We need the metal end that joins an outdoor insulator's core to its upper terminal. Datum is the insulator's end plane, with depth measured inward.

- Core: glass-epoxy rod, 32 mm diameter, its end 19 mm deep. The next buried metal starts 132 mm deep; leave at least 60 mm of bare rod before it.
- Silicone, 67 mm diameter, is moulded over everything up to the datum and must seal the core.
- The terminal rests on a flat face 4 mm outside the datum, on an M10 stud on the axis that enters 13 mm.
- The terminal's foot rests on a second face 36 mm from the axis, centred 20 mm deep, with an M8 screw entering 9.5 mm.

The terminal brings in 175 N parallel to the axis at 188 mm from it, and 180 N sideways at 78 mm depth. The fitting carries no working current. 20,000 a year.

The fitting has to grip a smooth rod, take up to 47 Nm and keep water out. I forge it in S355 and galvanise it, then bore and tap it, so that no zinc clogs the threads, and crimp it on the rod. The bore is cut to 32.3 mm, so that the rod slides in; the model shows it closed to 32 mm by the crimp. Steel lets the wall close without cracking.

The barrel is 44 mm outside and 62 mm deep, which gives a 6 mm crimp wall and a 43 mm socket. The side pad and its fillet keep the dies off down to 30 mm deep, so the crimp grips over the last 32 mm. The narrowest section, the 32 mm boss, has about 3,200 mm³, so 47 Nm makes about 15 MPa. 70 mm of rod stays bare before the next metal.

The end narrows to a 32 mm boss through a sloped, rounded shoulder, which silicone can fill around. A 16 mm round pad carries the side screw. Both threads are blind. The M10 hole stops 5 mm short of the rod's seat, and the M8 hole ends where the pad meets the barrel, so the 6 mm wall stays whole and neither hole opens a path to the core.

The model, in FreeCAD:

```python
"""Upper fitting."""

import math
import FreeCAD as App
import Part
from FreeCAD import Vector

CORE_D, CRIMP_D = 32, 44
FITTING_L = 62
FITTING_FLOOR = 19
BOSS_D, BOSS_H, PAD_D, PAD_X = 32, 4, 16, 36
UPPER_PAD = 20
FITTING_SHOULDER = [(BOSS_D / 2, 5, 3), (CRIMP_D / 2, 10, 3)]
RUN_OUT = 1.6  # pitches drilled past a thread
PITCH = {8: 1.25, 10: 1.5}


def profile(*corners):
    """A face through corners (y, z), or (y, z, radius)."""
    points = [Vector(0, c[0], c[1]) for c in corners]
    edges = []
    last = points[0]
    for i in range(1, len(corners)):
        point = points[i]
        if len(corners[i]) == 3:
            radius = corners[i][2]
            back = (points[i - 1] - point).normalize()
            ahead = (points[i + 1] - point).normalize()
            half = back.getAngle(ahead) / 2
            start = point + back * (radius / math.tan(half))
            middle = point + (back + ahead).normalize() * (radius / math.sin(half) - radius)
            end = point + ahead * (radius / math.tan(half))
            edges.append(Part.LineSegment(last, start).toShape())
            edges.append(Part.Arc(start, middle, end).toShape())
            last = end
        else:
            edges.append(Part.LineSegment(last, point).toShape())
            last = point
    edges.append(Part.LineSegment(last, points[0]).toShape())
    return Part.Face(Part.Wire(edges))


def tapped(place, direction, d, depth):
    """The thread's cylinder and the core hole that runs out past it."""
    pitch = PITCH[d]
    return [
        Part.makeCylinder(d / 2, depth, place, direction),
        Part.makeCylinder((d - pitch) / 2, depth + RUN_OUT * pitch, place, direction),
    ]


body = profile(
    (0, -BOSS_H), (BOSS_D / 2, -BOSS_H), *FITTING_SHOULDER, (CRIMP_D / 2, FITTING_L), (0, FITTING_L)
).revolve(Vector(0, 0, 0), Vector(0, 0, 1), 360)

# the side pad
pad = Part.makeCylinder(PAD_D / 2, PAD_X)
pad.Placement = App.Placement(Vector(0, 0, UPPER_PAD), App.Rotation(Vector(0, 1, 0), 90))
fitting = body.fuse(pad).removeSplitter()

# the edge where the pad meets the body
joint = [e for e in fitting.Edges if BOSS_D / 2 < e.CenterOfMass.x < CRIMP_D / 2]
fitting = fitting.makeFillet(2, joint)

holes = [Part.makeCylinder(CORE_D / 2, FITTING_L - FITTING_FLOOR, Vector(0, 0, FITTING_FLOOR))]
holes += tapped(Vector(PAD_X, 0, UPPER_PAD), Vector(-1, 0, 0), 8, 12)
holes += tapped(Vector(0, 0, -BOSS_H), Vector(0, 0, 1), 10, 15.5)
for hole in holes:
    fitting = fitting.cut(hole)

result = fitting
Part.show(result)
```
